We need an outer housing for the valve block of a bottle-top dispenser, which also carries the spout's arm. Datum: the block's shoulder, 35 mm across, on which it stands.

- Block: 32 mm across above the shoulder, with a keyway 2.5 mm wide and 2 mm deep, 90° from the spout. It goes on from above and must not turn or loosen.
- Arm, at the front, centred 15.1 mm up: round crown, 10 mm radius, on 9.5 mm legs. It pushes in until it meets the block. Barbs, 0.8 mm proud and 3.5 mm long, face outwards on both flanks, below the arm's centre; their catching ends are 20 mm out. It must not wobble.
- Vent port, at the back, 11.1 mm up: 7.5 mm across.
- A union nut turns 0.4 mm below the datum; a ring sits 37.6 mm above.

Worst load: 20 N on the nozzle, 150.5 mm from the axis. Reagent splashes and steam at 121 °C. 20,000 a year.

The nozzle's push makes 3.0 N m about the block (20 N x 150.5 mm), and the housing has to pass it on without wobbling. Four webs, 34 mm high, grip the block with 0.1 mm of interference. They bear along that whole height, so the resultants lie two thirds of it apart, about 23 mm, and the moment becomes a pair of forces of about 130 N. The webs stand clear of arm and vent, and the hole between them is 0.2 mm wide of the block, so only narrow faces need to fit. A key, 12 mm high, stops rotation.

PP bears steam and splashes. The shell is 52 mm across with walls of about 2.2 mm, moulded between two halves with a core from each end.

Five small ribs take up the socket's 0.2 to 0.3 mm of play round the arm. Windows cored from below catch the barbs, and an opening between the arm's legs drains leaks.

At 37 mm high, the housing stays 0.6 mm below the ring.

The model, in CadQuery:

```python
"""Housing."""

import cadquery as cq
from math import cos, radians, sin, sqrt, tan

DRAFT = 0.5
SLOPE = tan(radians(DRAFT))
GRIP = 0.1  # interference of the press fits
BLOCK_THREAD = (32, 1.5)
HOUSING_D, HOUSING_H, HOUSING_WALL, HOUSING_BEAD, WINDOW_RIM = 52, 37, 2.2, 1.2, 1.6
WEB_TURNS, WEB_T, WEB_H, KEY_W, KEY_DEPTH, KEY_H = (60, 120, 240, 300), 1.5, 34, 2.5, 2, 12
SOCKET_PLAY, CRUSH, CRUSH_R = 0.15, 0.06, 0.6
JOURNAL_H = 5.9
OUTLET_H = 21
VENT_H = 17
VENT_BODY_D = 7.5
ARM_R = 10
ARM_DROP = 9.5
CATCH_X = 20
CATCH_L = 3.5


def round_piece(*points):
    """A round piece about the z axis, from the (radius, height) of half its section."""
    return cq.Workplane("XZ").polyline(points).close().revolve(360, (0, 0, 0), (0, 1, 0))


def arch(plane, radius, legs):
    """A round crown on legs that spread by one degree."""
    foot = radius + legs * tan(radians(1))
    x, y = radius * cos(radians(1)), radius * sin(radians(1))
    return (
        cq.Workplane(plane)
        .moveTo(x, y)
        .threePointArc((0, radius), (-x, y))
        .lineTo(-foot, -legs)
        .lineTo(foot, -legs)
        .close()
    )


def housing_window(inside):
    """The arm's way in, so far from the axis."""
    return cq.Plane(origin=(-inside, 0, OUTLET_H - JOURNAL_H), xDir=(0, -1, 0), normal=(-1, 0, 0))


def housing_room():
    """All that is hollow, but for the socket that carries the arm, the webs that grip the block, and the key."""
    r, block = HOUSING_D / 2 - HOUSING_WALL, BLOCK_THREAD[0] / 2
    room = (
        round_piece((0, HOUSING_WALL), (r - 0.2, HOUSING_WALL), (r + 0.2, HOUSING_H), (0, HOUSING_H))
        .faces("<Z")
        .edges()
        .fillet(1)
        .cut(arch(housing_window(0), ARM_R + HOUSING_WALL, OUTLET_H).extrude(HOUSING_D))
        .union(cq.Workplane(obj=cq.Solid.makeCone(block + 0.1, block + 0.1 + HOUSING_H * SLOPE, HOUSING_H)))
    )
    foot, top = WEB_T / 2, WEB_T / 2 - WEB_H * SLOPE
    web = (
        cq.Workplane("YZ", origin=(block - GRIP / 2, 0, 0))
        .polyline([(-foot, 0), (foot, 0), (top, WEB_H), (-top, WEB_H)])
        .close()
        .extrude(r)
    )
    for turn in WEB_TURNS:
        room = room.cut(web.rotate((0, 0, 0), (0, 0, 1), turn))
    key = (
        cq.Workplane("XY")
        .center(0, block - KEY_DEPTH + 0.2 + 3 * KEY_DEPTH / 2)
        .rect(KEY_W, 3 * KEY_DEPTH)
        .extrude(KEY_H, taper=DRAFT)
    )
    return room.cut(key)


def arm_socket():
    """Crush ribs with a lead-in bear on the crown, the flanks and both legs of the arm's root."""
    depth = HOUSING_D / 2
    rib = round_piece((0, 0), (0.1, 0), (CRUSH_R, -1.5), (CRUSH_R + depth * SLOPE, -depth), (0, -depth)).val()
    out = CRUSH_R - CRUSH
    places = [((ARM_R + out) * cos(radians(turn)), (ARM_R + out) * sin(radians(turn))) for turn in (10, 90, 170)]
    places += [(side * (ARM_R - 1), -ARM_DROP - out) for side in (1, -1)]
    # the socket widens outwards by the draft
    sections = [
        arch(housing_window(ARM_R + d), ARM_R + SOCKET_PLAY + d * SLOPE, ARM_DROP + SOCKET_PLAY + d * SLOPE).val()
        for d in (0, depth)
    ]
    socket = cq.Workplane(obj=cq.Solid.makeLoft(sections, True))
    for across, up in places:
        window = housing_window(sqrt((HOUSING_D / 2 + 0.7) ** 2 - across**2))
        mouth = cq.Location(window) * cq.Location((across, up, 0))
        socket = socket.cut(cq.Workplane(obj=rib.moved(mouth)))
    return socket


def housing_pockets():
    """Cored from below: a window for each of the arm's barbs, and a drain between its legs."""
    windows = (
        cq.Workplane("XY")
        .pushPoints([(-CATCH_X + CATCH_L / 2, ARM_R + 1.5), (-CATCH_X + CATCH_L / 2, -ARM_R - 1.5)])
        .rect(CATCH_L + 0.7, 3.2)
        .extrude(OUTLET_H - JOURNAL_H, taper=DRAFT)
    )
    half, reach = ARM_R - HOUSING_WALL, HOUSING_D / 2 - HOUSING_WALL - 0.4
    x = sqrt(reach**2 - half**2)
    drain = (
        cq.Workplane("XY")
        .moveTo(0, -half)
        .lineTo(0, half)
        .lineTo(-x, half)
        .threePointArc((-reach, 0), (-x, -half))
        .close()
        .extrude(OUTLET_H - JOURNAL_H - ARM_DROP + 0.5, taper=DRAFT)
    )
    return windows.union(drain)


r, crest, bead = HOUSING_D / 2, HOUSING_D / 2 + 0.9, 2 * HOUSING_BEAD
shell = (
    round_piece((0, 0), (crest, 0), (crest, bead), (r, bead), (r, HOUSING_H - bead), (crest, HOUSING_H - bead), (crest, HOUSING_H), (0, HOUSING_H))
    .edges(cq.selectors.RadiusNthSelector(-1))
    .fillet(0.8)
)
vent = (
    cq.Workplane("YZ", origin=(0, 0, VENT_H - JOURNAL_H))
    .circle(VENT_BODY_D / 2 + 0.3)
    .extrude(HOUSING_D)
)
housing = (
    arch(housing_window(CATCH_X), ARM_R + WINDOW_RIM, ARM_DROP + WINDOW_RIM)
    .extrude(r)
    .intersect(cq.Workplane("XY").circle(r + 0.7).extrude(HOUSING_H))
    .union(shell)
    .cut(housing_room())
    .cut(arm_socket())
    .cut(housing_pockets())
    .cut(vent)
)

result = housing
```
